This part closes a hand-held server adapter from below and carries its circuit board; 10,000 a year are needed, in a UL 94 V-0 material. From a datum at the centre of the underside, x towards the server leads, it meets a 115 x 74 mm top shell at z = 4.5, with side rebates 1.2 mm deep, outer faces at y = ±35.8, between x = ±54; it supports a 1.6 mm board (x -54 to 51, y ±31) at z = 3.1, held through 2.7 mm holes by four 2.2 x 8 mm screws with 4.2 x 1.8 mm heads at x = -48 and 46, y = ±21, tips at z = 10. Two soft reliefs at y = ±10.5, z = 5.8 have 10 x 8 mm necks in grooves from x = 55.1 to 56.6 and pull with 40 N each, a 10.6 x 8.5 mm plug body enters the other end at z = 6.65 and pushes the board with 35 N, and a 50 x 30 x 0.1 mm label goes underneath.

The board and the leads come in from above, so I leave every end opening open to the seam and mould it in ABS V-0 without slides.

- **Floor and sides:** the floor is 1.5 mm. The sides are 2.4 mm at the seam and carry lips 1 mm thick and 1 mm high, which leave 0.2 mm in the rebates.
- **Board:** four 7 mm feet support it at z = 3.1. Counterbores 2 mm deep sink the screw heads by 0.2 mm and leave 1.1 mm of plastic under them. Side ribs stand 0.3 mm from the board's edges. If a push makes it slip, the screws stop it after 0.25 mm; three ribs at the lead end, 0.3 mm off, back them up.
- **Reliefs:** the end wall is 1.3 mm at the seam and fits the 1.5 mm grooves. The ribs brace it beside each lead against the 40 N pull.
- **Label:** a 51 x 31 mm recess, 0.2 mm deep, keeps its edge below the surface.

The model, in FreeCAD:

```python
"""Bottom shell."""

import FreeCAD as App
import Part
from FreeCAD import Vector
from math import radians, tan

LENGTH, WIDTH, HEIGHT, SIDE_R = 115, 74, 14.5, 4.5
SEAM = SIDE_R
WALL, DRAFT, ROOT_R = 1.5, 1, 0.4
RIM, RIM_DEPTH, RIM_R, END_WALL = 1, 1, 0.4, 1.3
END_X = LENGTH / 2 - RIM_DEPTH
SIDE_WALL = 2.4
LIP = 1
LIP_H = 1
RIB, RIB_XS, STOP_YS, BOARD_PLAY = 1, (-40, 0, 40), (-19, 0, 19), 0.3  # ribs round the board
POCKET_W, POCKET_H, POCKET_R, POCKET_FLOOR = 12, 9.2, 1.5, 1  # takes a mini-B plug's body, 10.6 x 8.5
SCREWS = [(x, y) for x in (-48, 46) for y in (-21, 21)]
HEAD_D = 4.2
SEAT_Z = 2
CLEAR = 2.7
FOOT_D = 7
LABEL_L = 50
LABEL_W = 30
LABEL_R = 2
LABEL_SINK = 0.2
BOARD_X0 = -54
BOARD_X1 = 51
BOARD_W = 62
BOARD_T = 1.6
BOARD_Z = 3.1
BOARD_TOP = BOARD_Z + BOARD_T
SOCKET_H = 3.9
SOCKET_Z = BOARD_TOP + SOCKET_H / 2
LEAD_Y = 10.5
LEAD_Z = 5.8
RELIEF_R = 2.5
NECK = (10, 8)
SNUG = 0.1


def prism(inset):
    """The case's section up to the seam, less inset all round, running well past both ends."""
    r = SIDE_R - inset
    y = WIDTH / 2 - SIDE_R

    def point(py, pz):
        return Vector(-LENGTH, py, SEAM + pz)

    section = Part.Wire([
        Part.LineSegment(point(-y, -r), point(y, -r)).toShape(),
        Part.Arc(point(y, -r), point(y + r, 0), point(y, r)).toShape(),
        Part.LineSegment(point(y, r), point(-y, r)).toShape(),
        Part.Arc(point(-y, r), point(-y - r, 0), point(-y, -r)).toShape(),
    ])
    return Part.Face(section).extrude(Vector(2 * LENGTH, 0, 0))


def rectangle(x, y, z, length, width):
    """A level rectangle centred on x, y."""
    dx, dy = length / 2, width / 2
    corners = [(-dx, -dy), (dx, -dy), (dx, dy), (-dx, dy), (-dx, -dy)]
    return Part.makePolygon([Vector(x + cx, y + cy, z) for cx, cy in corners])


def block(x0, x1, width, height, y=0, z=SEAM, radius=0, draft=DRAFT):
    """A block that narrows away from z, up or down, with its lowest edges along x rounded."""
    length = abs(x1 - x0)
    shrink = 2 * abs(height) * tan(radians(draft))
    x = (x0 + x1) / 2
    body = Part.makeLoft(
        [
            rectangle(x, y, z, length, width),
            rectangle(x, y, z + height, length - shrink, width - shrink),
        ],
        True,
        True,
    )
    if radius:
        low = min(z, z + height)
        edges = [
            e
            for e in body.Edges
            if e.CenterOfMass.z < low + 0.01 and abs(e.tangentAt(e.FirstParameter).x) > 0.99
        ]
        body = body.makeFillet(radius, edges)
    return body


def end_edges(body, x):
    """The edges beyond x at both ends, but for those in the seam."""
    return [
        e for e in body.Edges if abs(e.CenterOfMass.x) > x and abs(e.CenterOfMass.z - SEAM) > 0.1
    ]


deep, inner, pocket_x = -HEIGHT, END_X - END_WALL, END_WALL - END_X

# the room inside, less the fittings that stand in it
room = prism(WALL).common(block(-inner, inner, WIDTH - 2 * SIDE_WALL, deep))
room = room.makeFillet(ROOT_R, end_edges(room, inner - 1))
room = room.cut(block(-LENGTH, pocket_x + POCKET_FLOOR, POCKET_W + 2 * END_WALL, deep, draft=-DRAFT))

for x, y in SCREWS:
    foot = Part.makeCone(
        FOOT_D / 2 + BOARD_Z * tan(radians(DRAFT)), FOOT_D / 2, BOARD_Z, Vector(x, y, 0)
    )
    room = room.cut(foot)
for x in RIB_XS:
    for s in (-1, 1):
        room = room.cut(
            block(x - RIB / 2, x + RIB / 2, 10, -SEAM, s * (BOARD_W / 2 + BOARD_PLAY + 5), draft=-DRAFT)
        )
for y in STOP_YS:  # they back up the board's screws and brace the wall beside the leads
    room = room.cut(block(BOARD_X1 + BOARD_PLAY, END_X, RIB, deep, y, draft=-DRAFT / 2))
floor = min(room.Faces, key=lambda f: f.CenterOfMass.z)
room = room.makeFillet(ROOT_R, [e for e in floor.Edges if isinstance(e.Curve, Part.Circle)])

# the outside, hollowed
case = prism(0).common(block(-LENGTH / 2, LENGTH / 2, 2 * WIDTH, deep))
case = case.makeFillet(RIM_R, end_edges(case, END_X))
case = case.cut(room)

# the room behind the rim at each end; the near one has the pocket for the laptop's plug
for s in (-1, 1):
    case = case.cut(prism(RIM).common(block(s * END_X, s * LENGTH, 2 * WIDTH, deep)))
case = case.cut(block(-LENGTH / 2, pocket_x, POCKET_W, SOCKET_Z - POCKET_H / 2 - SEAM, radius=POCKET_R))

# openings for the leads
for s in (-1, 1):
    case = case.cut(
        block(
            inner - 1,
            END_X + RIM_DEPTH / 2,
            NECK[0] + 2 * SNUG,
            LEAD_Z - NECK[1] / 2 - SEAM,
            s * LEAD_Y,
            radius=RELIEF_R - 0.5,
        )
    )

# underside recesses and screw holes
label = Part.makeBox(
    LABEL_L + 1, LABEL_W + 1, LABEL_SINK, Vector(-(LABEL_L + 1) / 2, -(LABEL_W + 1) / 2, 0)
)
label = label.makeFillet(
    LABEL_R + 0.5, [e for e in label.Edges if e.BoundBox.ZLength > LABEL_SINK / 2]
)
case = case.cut(label)
for x, y in SCREWS:
    head_r = (HEAD_D + 0.5) / 2
    head = Part.makeCone(head_r, head_r - SEAT_Z * tan(radians(DRAFT)), SEAT_Z, Vector(x, y, 0))
    hole = Part.makeCylinder(CLEAR / 2, BOARD_Z, Vector(x, y, 0))
    case = case.cut(head).cut(hole)

# lips along the sides
for s in (-1, 1):
    case = case.fuse(
        block(BOARD_X0 + BOARD_PLAY, -BOARD_X0 - BOARD_PLAY, LIP, LIP_H, s * (WIDTH / 2 - SIDE_WALL + LIP / 2))
    )

result = case
Part.show(result)
```
